Each leg of a toy robot needs a piece that joins it to its drive shaft and also forms the hip's bearing: four a toy, 400,000 a year. Let z point outward along the hip axis from the leg's inner face, and x down the leg. The steel shaft is a 5.5 mm hexagon that ends at z = -1.8. The leg, of ABS, has two round sockets, 4.5 mm wide and 2 mm deep with a 0.3 mm lead-in, at y = ±5.7, with screws coming through them from inside the leg. The body's fixed bearing ring has an 18.3 mm bore from z = -0.3 to -7.4, and must be kept from sliding inward off its place on the leg. Stop ribs in the body wait for a lug at 15 mm radius, opposite the leg. Two 0.9 mm motor leads must pass at x = 6.4. The drive's torque reaches 0.65 N·m, and a child who twists one leg against the other can put in 2.3 N·m.

The hub rubs in a plastic ring and grips steel, so I mould it in acetal. Its outside is an 18 mm journal with a wall of about 1.5 mm. Behind the ring, a 25 mm flange keeps the ring on the leg. A lug 5 mm wide and 2.8 mm thick grows from that flange to 15 mm radius and meets the body's stops.

A 9.8 mm boss in the middle holds the hexagon. Its socket is 0.09 mm under size for 8 mm of length, so it is pressed on without play.

Two 4.4 mm pegs stand 2 mm proud and enter the leg's sockets. They carry the torque, at worst 2,300 / (2 × 5.7) = 202 N each, and the screws only hold the leg on. The chamfer at the peg's tip and the socket's lead-in leave 1.4 mm of contact, so the pressure on the socket is 202 / (4.4 × 1.4) = 33 MPa, below the 40 MPa or so at which ABS yields. An open notch, 2.4 mm wide, runs the length of the journal on the leg's side. The leads are laid in it from outside, so their plug never has to pass the hub.

The model, in FreeCAD:

```python
"""Hip hub. z outward, 0 at the leg's face; x along the leg. It is pressed on the cross shaft until that meets the socket's floor."""

import math
import FreeCAD as App
import Part
from FreeCAD import Vector

DRAFT = 0.7
PILOT_D = 1.75
BOSS_D = 4.4
RING_SEAT = 2.4
HIP_GAP = 5
HUB_D, HUB_FLANGE_D, HUB_SCREW_R, HUB_PEG, HUB_BOSS_D, HUB_END = 18, 25, 5.7, 2, 9.8, -12.4
HUB_NOTCH = 2.4
HUB_LUG = (15, 5, 2.8)
HEX_AF = 5.5
HEX_SHORT = 1.8
HEX_PRESSED, HEX_SEAT = HEX_AF - 0.09, 8  # the socket's width across flats where it grips the shaft, and the length of that grip


def polar(origin, radius, angle):
    return (origin[0] + radius * math.cos(math.radians(angle)), origin[1] + radius * math.sin(math.radians(angle)))


def turned(profile, at=(0, 0)):
    """A profile of (radius, z) revolved about an upright axis."""
    points = [Vector(x, 0, z) for x, z in profile]
    face = Part.Face(Part.makePolygon(points + points[:1]))
    return face.revolve(Vector(0, 0, 0), Vector(0, 0, 1), 360).translated(Vector(*at, 0))


def pilot(at, z0, z1):
    """The hole for a tapping screw, with its mouth at z0; it tapers for its core pin."""
    way = math.copysign(1, z1 - z0)
    r, slope = PILOT_D / 2 + 0.02, math.tan(math.radians(0.6))
    return turned(((0, z0 - way * 0.05), (r + 0.35, z0 - way * 0.05), (r, z0 + way * 0.3), (r - abs(z1 - z0) * slope, z1), (0, z1)), at)


def block(x, y, z, draft=0.0):
    """A box between the pairs x, y and z; with draft it widens toward the top."""
    (x0, x1), (y0, y1), (z0, z1) = sorted(x), sorted(y), sorted(z)
    if not draft:
        return Part.makeBox(x1 - x0, y1 - y0, z1 - z0, Vector(x0, y0, z0))
    grow = (z1 - z0) * math.tan(math.radians(draft))
    # a wedge tapers along its y, so it is drawn lying down and then stood up
    wedge = Part.makeWedge(x0, z0, -y1, -y1 - grow, x0 - grow, x1, z1, -y0, -y0 + grow, x1 + grow)
    return wedge.rotated(Vector(0, 0, 0), Vector(1, 0, 0), 90)


def hexagon(across, z0, z1, more=0.0):
    """more widens it toward z1."""
    wires = []
    for a, z in ((across, z0), (across + more, z1)):
        points = [Vector(*polar((0, 0), a / math.sqrt(3), 60 * k), z) for k in range(6)]
        wires.append(Part.makePolygon(points + points[:1]))
    return Part.makeLoft(wires, True, True)


def hex_bore(seat, mouth):
    """A press fit on the cross shaft between the pair seat, with draft from its second end to the mouth."""
    return [hexagon(HEX_PRESSED, *seat), hexagon(HEX_PRESSED, seat[1], mouth, 2 * abs(mouth - seat[1]) * math.tan(math.radians(DRAFT)))]


HUB_SCREWS = ((0, HUB_SCREW_R), (0, -HUB_SCREW_R))
HUB_FLANGE = (-HIP_GAP - RING_SEAT - 0.25, -HIP_GAP - RING_SEAT - 1.85)


def hub_notch():
    return block((HUB_BOSS_D / 2 + 0.5, HUB_FLANGE_D), (-HUB_NOTCH / 2, HUB_NOTCH / 2), (HUB_FLANGE[1], 1), DRAFT)


r, boss, (outer, inner) = HUB_D / 2, HUB_BOSS_D / 2, HUB_FLANGE
hub = turned(((0, 0), (r - 0.4, 0), (r - 0.04, -0.4), (r + 0.03, outer), (HUB_FLANGE_D / 2, outer), (HUB_FLANGE_D / 2, inner), (r - 1.45, inner), (r - 1.55, -1.6),
              (boss + 0.12, -1.6), (boss, HUB_END), (0, HUB_END)))
lug = block((-HUB_LUG[0], 1 - HUB_FLANGE_D / 2), (-HUB_LUG[1] / 2, HUB_LUG[1] / 2), (outer, outer - HUB_LUG[2]))
pegs = [turned(((0, HUB_PEG), (BOSS_D / 2 - 0.3, HUB_PEG), (BOSS_D / 2, HUB_PEG - 0.3), (BOSS_D / 2, -1), (BOSS_D / 2 - 0.05, -5), (0, -5)), p) for p in HUB_SCREWS]
part = hub.multiFuse([lug, *pegs]).removeSplitter()
for tool in [*hex_bore((-HEX_SHORT, -HEX_SHORT - HEX_SEAT), HUB_END), hexagon(HEX_PRESSED, HUB_END + 0.5, HUB_END - 0.1, 0.8), hub_notch(), *(pilot(p, HUB_PEG, -3.9) for p in HUB_SCREWS)]:
    part = part.cut(tool)

result = part.removeSplitter()
Part.show(result)
```
